- The middle piece of a robot's wrist: it lets the hand tilt and bend by 35° each way about two crossed axes.
- Datum: midway between the axes; z along the forearm, toward the elbow.
- Forearm fork: 12.2 mm gap, outer faces at x ±10.5, axis along x at z = 3.
- Hand fork: the same gap and width, along y at z = −3.
- Both turn on 4 × 20 mm dowel pins, which must not creep out.
- Room inside the forks: 12 mm above the upper axis and 14 mm below the lower.
- Two actuators beside it pull or push with up to 260 N together; hand and load add 15 N.
- Volume: 80 a year.

With the axes 6 mm apart, both pins pass through whole, and 2 mm of metal stays between their holes. The same 2 mm remains above and below, which makes the block 14 mm high.

The pins are pressed in with 0.01 mm of interference, so they stay put and turn in the forks only. Thin walls round press fits are the reason for C45 steel. But 0.03 mm would be too much for them: on a 4 mm pin it would give a hoop stress of about 970 MPa in a 2 mm wall, and C45 yields at 340 to 490 MPa. So the holes are reamed to 0.01 mm under the measured pins, which is about 4.00 mm for pins to m6. The hoop stress is then about 320 MPa, and each pin still holds against more than 1 kN. The load itself is small: 275 N on a 4 × 12 mm seat is about 6 MPa.

The block is 12 mm square, which leaves 0.1 mm a side in the forks. Its outline is milled, and the two holes are then reamed from the sides, with 0.5 mm lead-ins for the pins. Its upper corners swing on a radius of about 7 mm, well inside the 12 mm of room.

The part in FreeCAD (millimetres):

```python
"""Wrist cross."""

import FreeCAD as App
import Part
from FreeCAD import Vector

WRIST = 532
BOTH = (1, -1)
AXES = {"X": Vector(1, 0, 0), "Y": Vector(0, 1, 0)}

LEAD_IN = 0.5
TIGHT = 0.002  # holes under the pins' nominal size; pins to m6 measure about 0.008 over it, which makes 0.01 of interference


def hole(shape, axis, d, z):
    """Drills through the cross along an axis, at that height."""
    start = Vector(0, 0, z) - AXES[axis] * (WRIST_CROSS + 1)
    return shape.cut(Part.makeCylinder(d / 2, 2 * WRIST_CROSS + 2, start, AXES[axis]))


def lead_in(shape, axis, d, z, top, way):
    """Chamfers the mouth of a hole that opens on that side of a level."""
    mouth = Vector(0, 0, z) + AXES[axis] * top
    return shape.cut(Part.makeCone(d / 2 + LEAD_IN, d / 2, LEAD_IN, mouth, AXES[axis] * -way))


WRIST_PINS, WRIST_PIN = (3 - WRIST, -3 - WRIST), 4  # z of the pin along x, and of the pin along y, from the robot's shoulder, which lies WRIST above the datum; diameter of both
WRIST_CROSS = 6

cross = Part.makeBox(2 * WRIST_CROSS, 2 * WRIST_CROSS, 14, Vector(-WRIST_CROSS, -WRIST_CROSS, -7))
cross = cross.makeFillet(2, [e for e in cross.Edges if abs(e.CenterOfMass.z) < 1e-6])
cross = hole(cross, "X", WRIST_PIN - TIGHT, WRIST_PINS[0] + WRIST)
cross = hole(cross, "Y", WRIST_PIN - TIGHT, WRIST_PINS[1] + WRIST)
for way in BOTH:
    cross = lead_in(cross, "X", WRIST_PIN - TIGHT, WRIST_PINS[0] + WRIST, way * WRIST_CROSS, way)
    cross = lead_in(cross, "Y", WRIST_PIN - TIGHT, WRIST_PINS[1] + WRIST, way * WRIST_CROSS, way)

result = cross
Part.show(result)
```
